- Needed: 600 a year, one under the clamping knob of each centrifuge rotor lid.
- Job: let the knob turn easily while the lid below it stands still.
- Datum: the axis of the knob's stem, which is 27 mm across and passes through.
- Faces: flat anodised aluminium on both sides. The lid's flat runs from 27.4 to 40.8 mm across, the knob's from 27 to 44 mm.
- Load: 260 N as the lid closes, about 580 N at the hardest tightening.
- Motion: 2.5 turns at each closing and opening, by hand. The washer's share of the torque should stay under 0.5 N m at 260 N.
- Thickness: 1 mm at most, since it lifts the knob's thread out of mesh. The stem's retaining groove will be placed to suit.
- Environment: steam at 121 °C with the lid off and unclamped, ethanol, detergent.

Friction is the whole task. Anodised aluminium rubbing on itself at a friction of 0.3 would cost 260 × 0.3 × 0.016 ≈ 1.2 N m. PTFE, at about 0.1, costs 0.4 N m, needs no grease of its own, and bears steam and ethanol.

PTFE creeps under load, so the ring is wide: 36 mm outside and 27.4 inside gives 428 mm², and 580 N presses it with only 1.4 MPa. It stays within the lid's flat all round. The bore leaves 0.2 mm a side on the stem.

A thickness of 0.5 mm takes little from the thread's engagement. With one plain thickness and no steps, the washer can be turned, bored and parted from tube, with no die to pay for.

The part in CadQuery (millimetres):

```python
"""Thrust washer."""

import cadquery as cq

washer_d, washer_bore, washer_t = 36, 27.4, 0.5

result = (
    cq.Workplane("XY")
    .circle(washer_d / 2)
    .circle(washer_bore / 2)
    .extrude(washer_t)
)
```
